- Seals the service lid in a serving robot's deck, so that a spilt drink doesn't run onto the battery below.
- Datum: the middle of the opening, which is 312 × 258 mm with its corners cut off by 34 mm.
- It lies on a flat ledge that reaches 17 mm out from the opening's straight sides. The closed lid stops 2 mm above this ledge, on eight bosses of 8.2 mm diameter: at (±163, ±136), (±167, 0) and (0, ±140).
- Four screw wells in the cut-off corners, at (±146, ±119) and about 10 mm wide, lead down to the electrics and must lie on the dry side.
- The lid comes off for service, and the seal must stay in place.
- Splashes only, no standing pressure; up to 30 °C.
- 2,000 a year.

Against splashes a soft seal is enough, and a soft one doesn't bow the lid between its screws. I use closed-cell foam, which soaks up no drink, with an adhesive back that keeps it on the ledge when the lid comes off.

It is 3 mm thick. The bosses stop the lid at 2 mm, so it is always squeezed by a third, however hard the screws are tightened.

The frame is a plain rectangle, 312 × 258 mm inside, and doesn't follow the cut-off corners. That keeps all four screw wells within the seal. It is 6 mm wide, which leaves 0.9 mm to the bosses in the middle of each side. The outer corners are rounded by 8 mm; that leaves 0.6 mm to the corner bosses.

A steel-rule die cuts it from sheet in one stroke, with no joint in the ring to leak.

The part in CadQuery (millimetres):

```python
"""Lid gasket."""

import cadquery as cq

SERVICE_W = 312
SERVICE_L = 258
LID_GASKET_W = 6
LID_GASKET_T = 3


def lid_blank(lap):
    return (
        cq.Workplane("XY")
        .rect(SERVICE_W + 2 * lap, SERVICE_L + 2 * lap)
        .extrude(LID_GASKET_T)
        .edges("|Z")
        .fillet(2 + lap)
    )


gasket = lid_blank(LID_GASKET_W).cut(lid_blank(0))

result = gasket
```
